A welding robot stands on a pedestal half a metre high. This part is the upright between the pedestal's two plates.

- Datum: the floor, and the robot's vertical axis.
- Lower plate: 500 mm square, upper face at 20 mm, anchor holes at ±210 mm both ways.
- Upper plate: 324 mm square, lower face at 480 mm. Four M16 holes go through it on a 290 mm square and must stay free underneath.
- Peak load: 4 kN m overturning in any direction and 2.5 kN m twist.
- The top may tilt by 0.2 mrad at that load, because the arm multiplies it over 1.8 m.
- Dry welding shop; 300 a year.

Tilt decides here, not strength. A square tube of 250 mm with an 8 mm wall has a second moment of about 72 × 10⁶ mm⁴. Under 4 kN m over its 460 mm it tilts by 4×10⁶ × 460 / (210,000 × 72×10⁶) = 0.12 mrad, and the stress is only about 7 MPa. A closed section also takes the twist without ribs.

The tube's rounded corner stays about 28 mm clear of each M16 hole, and the anchors have 85 mm to the column's faces, enough for a spanner.

S235 is cheap and welds well to both plates. The column is a standard section, so the only shaping is two square saw cuts, 460 mm apart. It is powder coated together with the plates after welding.

The part in CadQuery (millimetres):

```python
"""Column."""

import cadquery as cq

PEDESTAL_HEIGHT = 500
PLATE = 20
COLUMN = 250
COLUMN_WALL = 8
COLUMN_CORNER = 20

LENGTH = PEDESTAL_HEIGHT - 2 * PLATE
BORE = COLUMN - 2 * COLUMN_WALL

bore = (
    cq.Workplane("XY", origin=(0, 0, PLATE))
    .rect(BORE, BORE)
    .extrude(LENGTH)
    .edges("|Z")
    .fillet(COLUMN_CORNER - COLUMN_WALL)
)

column = (
    cq.Workplane("XY", origin=(0, 0, PLATE))
    .rect(COLUMN, COLUMN)
    .extrude(LENGTH)
    .edges("|Z")
    .fillet(COLUMN_CORNER)
    .cut(bore)
)

result = column
```
